- Holds three dosing pumps and a water valve in a machine's wet compartment.
- Datum: cabinet's front left corner on the floor; x right, y back, z up, in mm.
- Stands on a 1.5 mm steel roof at z 791.5, x 30 to 340, y up to 321. Grommets, 18 across, occupy the roof up to y 81, and one more stands at x 178, y 85.
- Each pump: 0.7 kg, head 66 across on the left of its mounting face, motor 42 across and 95 long on the right. Two M4 screws, 84 apart, one above the other. Two hose ports, 20 to either side of its axis and 20 left of its mounting face, end 50 below the axis and need 100 of free height under them.
- Water valve: G1/2 bulkhead thread, axis along x at y 180, z 852. Its body is on the right of the bracket; the thread's end and a 20 mm inlet hose run on the left.
- Pumps are changed from the left, with one hand.
- Damp, with occasional leaks; 300 a year.

Pumps and valve all have their axes along x, so one upright plate can carry them. It is 2 mm stainless 304, laser-cut, with a 40 mm foot bent to the right and welded to the roof.

The pumps sit at a pitch of 75 mm, which leaves 9 mm between their 66 mm heads. The plate is 225 mm long, from y 90 to 315, and clears the grommets. The pump axes are at z 1015 and the plate's top edge at z 1070, so there are 173 mm between the ports and the roof. But the middle pump's front port, at y 180, is right above the valve's thread and hose, which reach up to z 862, and that sets the pumps' height: 102 mm are free there. With the axes at z 975 only 62 mm would be, 38 short of the 100 needed.

Each motor passes through a 43 mm hole. The screws go into clinch nuts in the plate, so a pump comes off from the left without a spanner behind. The valve has a 21.3 mm hole.

Three pumps weigh 21 N. Even 50 mm off the plate they bend it by about 1 N m, or 16 MPa across the row of large holes.

The model, in FreeCAD:

```python
"""Pump bracket."""

import FreeCAD as App
import Part
from FreeCAD import Vector
from math import sqrt

SKIN = 1.5
CLINCH_HOLE = 5.4
NICHE_TOP = 790
ELBOW_AT = (180, 852)
PUMP_X, PUMP_Y, PUMP_Z, PUMP_PITCH = 200, [125, 200, 275], 1015, 84  # leaves the middle pump's front port 102 above the valve's hose
RACK_T = 2


def bent_strip(x, y, foot, top, width, t, r):
    """Section of the bent sheet, across x and z at y; r is the inside radius."""
    def at(dx, z):
        return Vector(x + dx, y, z)

    def bend(radius, start, end):
        middle = at(t + r - radius * sqrt(0.5), foot + t + r - radius * sqrt(0.5))
        return Part.Arc(start, middle, end).toShape()

    a, b = at(0, top), at(0, foot + t + r)
    c, d = at(t + r, foot), at(width, foot)
    e, f = at(width, foot + t), at(t + r, foot + t)
    g, h = at(t, foot + t + r), at(t, top)
    edges = [
        Part.makeLine(a, b),
        bend(r + t, b, c),
        Part.makeLine(c, d),
        Part.makeLine(d, e),
        Part.makeLine(e, f),
        bend(r, f, g),
        Part.makeLine(g, h),
        Part.makeLine(h, a),
    ]
    return Part.Face(Part.Wire(edges))


def holes(spots, d):
    """Cutters along x through the upright sheet, at spots (y, z)."""
    return [Part.makeCylinder(d / 2, RACK_T + 2, Vector(PUMP_X - 1, y, z), Vector(1, 0, 0)) for y, z in spots]


PUMP_SCREWS = [(y, PUMP_Z + dz) for y in PUMP_Y for dz in (-PUMP_PITCH / 2, PUMP_PITCH / 2)]

foot = NICHE_TOP + SKIN
section = bent_strip(PUMP_X, PUMP_Y[0] - 35, foot, PUMP_Z + 55, 40, RACK_T, RACK_T)
part = section.extrude(Vector(0, PUMP_Y[-1] - PUMP_Y[0] + 75, 0))

cutters = holes([(y, PUMP_Z) for y in PUMP_Y], 43)
cutters += holes(PUMP_SCREWS, CLINCH_HOLE)
cutters += holes([ELBOW_AT], 21.3)  # G1/2 bulkhead of the water valve

result = part.cut(cutters)
Part.show(result)
```
